Leaf chains double the stroke of a forklift's lifting rams. Each chain turns through 180° over one of these sheaves.

- Chain: BL534, 15 mm high, its middle running at 54 mm radius; it needs 22 mm between flanges. Pull 10 kN in each strand.
- Bearing: cylindrical roller, 35 x 80 x 21 mm, clearance C3, centred under the chain. Its inner ring is held on a fixed stub; its outer ring turns with the sheave.
- The stub's 48 mm shoulder, with a 5 mm weld round it, ends at the bearing's face. The wall behind the shoulder is 7 mm from that face.
- Keeper tubes pass over the sheave, 65 mm from its axis at the nearest.
- Greased, indoors, slow and often reversing.
- Yearly need: 600.

Two strands of 10 kN put 20 kN on the bearing, and the chain's plate edges rub the tread at every lift. I turn the sheave from quenched and tempered 42CrMo4 hollow bar, which resists that wear without later hardening, and blacken it.

The tread is 2 × 54 − 15 = 93 mm in diameter. Flanges of 110 mm rise 8.5 mm beside the chain, over half its height. The body is 30 mm wide, so each flange is 4 mm thick.

The bearing seat is bored to a P7 fit, because the outer ring turns under load and would creep in a loose one. The C3 clearance allows for the squeeze. There is 6.5 mm of steel between seat and tread, directly over the rollers. A lip on the wall side stops the bearing. Its 72 mm bore clears the shoulder's weld by 7 mm all round, and the sheave's face stays 2.5 mm off the wall.

The part in OpenSCAD (millimetres):

```openscad
// Chain sheave.

$fn = 180;

ROLLER_W = 21;
SHEAVE_D = 110;
SHEAVE_W = 30;
CHAIN_R = 54;
CHAIN_T = 15;

BEARING_D = 80;
SHEAVE_GROOVE_W = 22;
SHEAVE_LIP_D = 72;
SHEAVE_TREAD_D = 2 * CHAIN_R - CHAIN_T;
SHEAVE_SEAT_D = BEARING_D - 0.04;  // the seat is P7

half = SHEAVE_W / 2;
rim = SHEAVE_D / 2;
tread = SHEAVE_TREAD_D / 2;
groove = SHEAVE_GROOVE_W / 2;
seat = SHEAVE_SEAT_D / 2;

rotate_extrude()
    polygon([
        [SHEAVE_LIP_D / 2, -half], [rim - 1, -half], [rim, 1 - half],
        [rim, -groove], [tread, -groove], [tread, groove],
        [rim, groove], [rim, half - 1], [rim - 1, half],
        [seat + 1, half], [seat, half - 1],
        [seat, -ROLLER_W / 2], [SHEAVE_LIP_D / 2, -ROLLER_W / 2]
    ]);
```
